This part links a folding handle to two latch pins that hold a breaker's racking beam in its cubicle. Drawn by hand, it moves 27 mm left; springs return it. From the beam's middle (x), front face (y, back) and underside (z), at home:

- It runs between the face, y = 3, and a return at y = 52.
- Pins join it at y = 40, z = 46 and 109. A spring seat stops it at x = 565.
- Two M6 handle posts stand on its front at x = 308 and 412, z = 43.
- A guide block, x = 242 to 272, has a channel from z = 40.7 to 86.3, back to y = 8.6.
- A 12 mm tappet at x = 263.5, y = 10.5 rises from z = 40 to 46. It may do so only within 2 mm of home, and then locks the slide.
- A door tongue needs 52 x 6 mm at x = 475, z = 98, at home only.
- A grip and the bar that carries it pass below, up to z = 33.

Handle force 80 N. Dusty, greased yearly. 1,000 a year.

One piece of 5 mm S235, laser-cut and bent once, does all of this; it carries hand and spring forces only. It is blackened.

The bent flange at x = 560 to 565 reaches y = 51, within the depth allowed. Its two 9 mm holes take 8 mm shoulder screws, so the pins float and an inexact bend cannot bind them.

At the other end the tail is 45 mm high, with 0.3 mm of play in each direction in the channel. Its 58 mm length keeps it in the 30 mm block over the whole 27 mm stroke. A notch 6 mm deep in its lower edge meets the tappet only near home. The notch's right flank slopes, so drawing the slide pushes down a tappet that has stuck.

Between x = 400 and 435 the upper edge climbs from z = 86 to 121, to take in the upper pin and the tongue's slot. That slot lines up with the opening in the face only at home. Beyond x = 435 the lower edge is at z = 36, 3 mm above the grip's bar.

The part in CadQuery (millimetres):

```python
"""Right slide. Joins a handle to two latch pins. Its notch admits the tappet only when the pins are right out."""

import cadquery as cq

SHEET = 3
PLATE = 5
CUT_PLAY = 0.3
CLEAR = {4: 4.5, 5: 5.5, 6: 6.6, 8: 9, 10: 11}  # ISO 273 clearance holes
BEAM_L = 1250
BEAM_H = 140
BEAM_D = 55
DOOR_X, DOOR_Z, DOOR_L, DOOR_W = 475, 98, 52, 6  # slot for the tongue of the cubicle door
HANDLE_X = 360
HANDLE_Z = 43
HANDLE_SPAN = 104
HANDLE_XS = (HANDLE_X - HANDLE_SPAN / 2, HANDLE_X + HANDLE_SPAN / 2)
PIN_OUT = 25
PIN_Y = 40
PIN_ZS = (46, 109)
PIN_L = 85
SEAT_X = BEAM_L / 2 + PIN_OUT - PIN_L
SEAT_BACK = 51
SLIDE_Y = SHEET + CUT_PLAY
SLIDE_ZS, SLIDE_RAMP_XS, TAIL_XS, TAIL_ZS = (34, 121), (400, 435), (243, 301), (41, 86)
NOTCH_XS, NOTCH_Z = (256.5, 268, 277), 47  # square flank, top and foot of the sloping flank
GRIP_TAB_Z = 33
SHOULDER_D = 8

# bent sheet, with an inner radius of one thickness
bend_x, bend_y = SEAT_X - 2 * PLATE, SLIDE_Y + 2 * PLATE
sheet = (
    cq.Workplane("XY")
    .moveTo(TAIL_XS[0], SLIDE_Y)
    .lineTo(bend_x, SLIDE_Y)
    .tangentArcPoint((SEAT_X, bend_y), relative=False)
    .lineTo(SEAT_X, SEAT_BACK)
    .lineTo(SEAT_X - PLATE, SEAT_BACK)
    .lineTo(SEAT_X - PLATE, bend_y)
    .tangentArcPoint((bend_x, SLIDE_Y + PLATE), relative=False)
    .lineTo(TAIL_XS[0], SLIDE_Y + PLATE)
    .close()
    .extrude(BEAM_H)
)

# front outline, with the notch, the handle holes and the door slot
square, crest, foot = NOTCH_XS
outline = (
    cq.Workplane("XZ")
    .polyline([
        (TAIL_XS[0], TAIL_ZS[0]),
        (square, TAIL_ZS[0]),
        (square, NOTCH_Z),
        (crest, NOTCH_Z),
        (foot, TAIL_ZS[0]),
        (TAIL_XS[1], TAIL_ZS[0]),
        (TAIL_XS[1], SLIDE_ZS[0]),
        (SLIDE_RAMP_XS[1], SLIDE_ZS[0]),
        (SLIDE_RAMP_XS[1], GRIP_TAB_Z + SHEET),
        (SEAT_X, GRIP_TAB_Z + SHEET),
        (SEAT_X, SLIDE_ZS[1]),
        (SLIDE_RAMP_XS[1], SLIDE_ZS[1]),
        (SLIDE_RAMP_XS[0], TAIL_ZS[1]),
        (TAIL_XS[0], TAIL_ZS[1]),
    ])
    .close()
    .pushPoints([(x, HANDLE_Z) for x in HANDLE_XS])
    .circle(CLEAR[6] / 2)
    .pushPoints([(DOOR_X, DOOR_Z)])
    .slot2D(DOOR_L, DOOR_W)
    .extrude(-BEAM_D)
)

pin_holes = (
    cq.Workplane("YZ")
    .workplane(offset=SEAT_X)
    .pushPoints([(PIN_Y, z) for z in PIN_ZS])
    .circle(CLEAR[SHOULDER_D] / 2)
    .extrude(-PLATE)
)

result = sheet.intersect(outline).cut(pin_holes)
```
